A line laser module, 16 mm in diameter, 68 mm long and 25 g, has to lie in a lower clamp half in which it can be rolled until its line is upright, and then be gripped. With the origin on the bracket's flat top, the laser's axis runs along y at x = 0, z = 15; the bracket has M3 threads at x = 0, y = ±8, and the upper clamp half is drawn down by M3 screws at x = ±11, y = ±15 that reach down to z = 10. The rig stands in a dry room, the only load is the clamping force and an occasional knock, and we make one a year.

Rolling and gripping both call for a round seat, so the saddle is a block with half of a 16 mm bore along its top. It is milled from 6061 flat bar, 30 mm wide, 15 mm high and 45 mm long, which supports two thirds of the module.

The fixing screws sit right under the laser, so their heads must disappear. The bore's lowest point is at z = 7. I sink 6 mm counterbores to z = 3.5; an M3 cap head is 3 mm high and ends at 6.5, half a millimetre below the module.

The four holes for the upper half are tapped M3 right through, and the screws find 5 mm of thread. At x = ±11 they leave 1.5 mm of metal beside the bore. A shallow flute runs along each side.

CAD program (CadQuery, mm):

```python
"""Laser saddle."""

import cadquery as cq

CLEAR = {3: 3.4, 4: 4.5, 5: 5.5}  # clearance holes
LASER_D = 16
CLAMP_L = 45
CLAMP_W = 30
CLAMP_H = 15
CLAMP_PITCH = (22, 30)
FIX_PITCH = 16
FIX_BORE = 6
FIX_SEAT = 3.5
FLUTE_R, FLUTE_DEEP, FLUTE_Z = 3, 1, (5, 8)  # in the saddle and in the cap
CLAMP_HOLES = [(i * CLAMP_PITCH[0] / 2, j * CLAMP_PITCH[1] / 2) for i in (-1, 1) for j in (-1, 1)]
FIX_HOLES = [(0, j * FIX_PITCH / 2) for j in (-1, 1)]


def clamp_section(height, axis_z, flute_z):
    """One half of the laser clamp, seen along the laser."""
    return (
        cq.Sketch()
        .push([(0, height / 2)])
        .rect(CLAMP_W, height)
        .reset()
        .push([(0, axis_z)])
        .circle(LASER_D / 2, mode="s")
        .reset()
        .push([(side * (CLAMP_W / 2 + FLUTE_R - FLUTE_DEEP), flute_z) for side in (-1, 1)])
        .circle(FLUTE_R, mode="s")
        .reset()
    )


saddle = (
    cq.Workplane("XZ")
    .placeSketch(clamp_section(CLAMP_H, CLAMP_H, FLUTE_Z[0]))
    .extrude(CLAMP_L / 2, both=True)
    .faces(">Z")
    .workplane(origin=(0, 0, CLAMP_H))
    .pushPoints(CLAMP_HOLES)
    .hole(3)
    .pushPoints(FIX_HOLES)
    .cboreHole(CLEAR[3], FIX_BORE, CLAMP_H - FIX_SEAT)
)

result = saddle
```
